An encoder board must be held square and steady above a spinning code disc at the back of a servo motor, at up to about 90 °C. Heights are from the motor bracket's flat rear face, angles from its x axis. The bracket offers a 26 mm bore and three M3 threads on a 43 mm circle at 0, 120 and 240 degrees. The disc is 27 mm across and runs between 9 and 10 mm; its 21 mm hub is put in afterwards from the rear. The board's underside belongs at 13.0 mm. It is 1.6 mm thick, with holes on a 33.6 mm circle: three of 2.4 mm at 30, 150 and 270 degrees for 2.2 x 6.5 mm tapping screws, and two of 1.55 mm at 205 and 335 degrees that locate it. Production is 40,000 a year.

Posts, pegs and a pilot in one piece make this a moulding. PPS with 40% glass stays stiff at 90 °C and barely grows: about 0.02 mm over the 13 mm height for a rise of 70 K.

It is a cup 36.6 mm across round the disc, with walls of 1.4 to 1.8 mm and a 0.9 mm radius inside where wall meets floor. A 25.9 mm pilot, 1.6 mm deep, centres it in the bracket, and three ears 2 mm thick take the M3 screws. The hole through the pilot is 22.9 mm at its narrowest, so the 21 mm hub passes.

Three posts carry the board and have 10 mm deep pilot holes for the tapping screws. They taper from 4.9 to 4.6 mm and clear the disc's edge by almost 1 mm. Two moulded 1.5 mm dowels do the locating, so the screws need not. They are unevenly spaced between the screws, so the board fits at only one angle.

CAD program (CadQuery, mm):

```python
"""Encoder carrier. A cup round the code disc, piloted in the rear bracket's bore, with three posts and two dowels for the board."""

from math import cos, radians, sin
import cadquery as cq

M3_CLEAR = 3.4
LEAD_IN = 0.4
HUB_FACE = 88
HUB_HOLE_D = 26
HUB_PCD = 43
HUB_BOSS_D = 8
CARRIER_ANGLES = (0, 120, 240)
BOARD_T = 1.6
CARRIER_D, CARRIER_WALL, CARRIER_FLOOR, PILOT_L = 36.6, 1.5, 2, 1.6
CARRIER_ROOT_R = 0.9                                    # half the wall at its root; the foot outside stays square, as seat and parting line
POST_PCD, POST_D, POST_PILOT, POST_ANGLES = 33.6, 4.6, 1.8, (30, 150, 270)
ENCODER_Z = 101
DOWEL_D = 1.5
DOWEL_POST_D = 3
DOWEL_ANGLES = (205, 335)


def polar(r, angle):
    return r * cos(radians(angle)), r * sin(radians(angle))


def level(z):
    return cq.Workplane("XY", origin=(0, 0, z))


def section(*corners):
    """Half a section (radius, z), revolved about z."""
    return cq.Workplane("XZ").polyline(corners).close().revolve(360, (0, 0, 0), (0, 1, 0))


POST_SPOTS = [polar(POST_PCD / 2, angle) for angle in POST_ANGLES]
DOWEL_SPOTS = [polar(POST_PCD / 2, angle) for angle in DOWEL_ANGLES]

height = ENCODER_Z - HUB_FACE
carrier = (
    level(0).circle(CARRIER_D / 2).extrude(height - 1.5, taper=1)
    .cut(level(CARRIER_FLOOR).circle(CARRIER_D / 2 - CARRIER_WALL - 0.3).extrude(height, taper=-1))
    .faces("<Z[1]").edges().fillet(CARRIER_ROOT_R)
)
carrier = carrier.union(
    level(0).polarArray(HUB_PCD / 2 - 2.5, CARRIER_ANGLES[0], 360, 3)
    .slot2D(5 + HUB_BOSS_D - 0.4, HUB_BOSS_D - 0.4)
    .extrude(CARRIER_FLOOR, taper=1)
)
carrier = carrier.union(level(0).pushPoints(POST_SPOTS).circle(POST_D / 2 + 0.15).extrude(height, taper=0.7))
carrier = carrier.union(level(0).pushPoints(DOWEL_SPOTS).circle(DOWEL_POST_D / 2 + 0.15).extrude(height, taper=0.7))

r, top = DOWEL_D / 2, height + BOARD_T + LEAD_IN
dowel = section((0, height), (r, height), (r, top - LEAD_IN), (r - 0.3, top), (0, top))
for x, y in DOWEL_SPOTS:
    carrier = carrier.union(dowel.translate((x, y, 0)))

pilot = (HUB_HOLE_D - 0.1) / 2
carrier = (
    carrier
    .union(section((0, 0), (pilot, 0), (pilot, LEAD_IN - PILOT_L), (pilot - LEAD_IN, -PILOT_L), (0, -PILOT_L)))
    .cut(level(-PILOT_L).circle(pilot - CARRIER_WALL).extrude(PILOT_L + CARRIER_FLOOR, taper=-1))
    .cut(
        level(0).pushPoints([polar(HUB_PCD / 2, a) for a in CARRIER_ANGLES])
        .circle(M3_CLEAR / 2).extrude(CARRIER_FLOOR)
    )
    .cut(level(height).pushPoints(POST_SPOTS).circle(POST_PILOT / 2 + 0.02).extrude(-10, taper=0.6))
)

result = carrier
```
